A piston rod has to push and pull an end plate without forcing it sideways, because a separate guide sets the plate's path. This part sits in the plate and is clamped to the rod's end by an M2.5 screw with a head 7 mm across. The plate is 6 mm thick. From its rear face, the datum, a 5.2 mm hole runs forward 3.4 mm to a counterbore 7.6 mm wide. Rod and hole may be up to 0.3 mm out of line. Behind the plate there is 1.5 mm to the cylinder body when retracted, and the stops then give about 0.5 mm more. Push is 35 N and pull 26 N, and the return stop sends 76 N from the plate into the rod. There are two in each slide, 12,000 a year.

A flanged bush does this with one turned part. The plate is held between the bush's flange and the screw's head, but never clamped, because the neck is 3.55 mm long in a 3.4 mm web. That gives 0.15 mm of end play. At 4.6 mm across, the neck can shift 0.3 mm every way in its hole.

The flange takes the push. It is 8.5 mm across, so it still covers the hole when fully offset, and 76 N over some 35 mm² makes 2 MPa on the plate. Its thickness is 1 mm, which leaves 0.5 mm to the body for the stops to give.

The surfaces rub a little at every stroke, so I use free-cutting steel with nickel plating. A 2.6 mm hole passes the screw, with a chamfer under the head. Neck, flange and bore are turned in one chucking.

The model, in CadQuery:

```python
"""Floating joint. z from the flange's face on the end plate."""

import cadquery as cq

EDGE = 0.3  # broken edges and lead-ins
PLATE_THICK = 6
JOINT_FLANGE_D, JOINT_FLANGE = 8.5, 1
JOINT_NECK_D = 4.6
JOINT_END_PLAY = 0.15
JOINT_COUNTERBORE_DEPTH = 2.6
SHANK_HOLE_D = 2.6
JOINT_NECK = PLATE_THICK - JOINT_COUNTERBORE_DEPTH + JOINT_END_PLAY

joint = (
    cq.Workplane("XY")
    .circle(JOINT_FLANGE_D / 2)
    .extrude(JOINT_FLANGE)
    .faces("<Z")
    .workplane()
    .circle(JOINT_NECK_D / 2)
    .extrude(JOINT_NECK)
    .faces("<Z or >Z")
    .edges()
    .chamfer(EDGE)
    .faces("<Z")
    .workplane()
    .cskHole(SHANK_HOLE_D, SHANK_HOLE_D + 2 * EDGE, 90)
)

result = joint
```
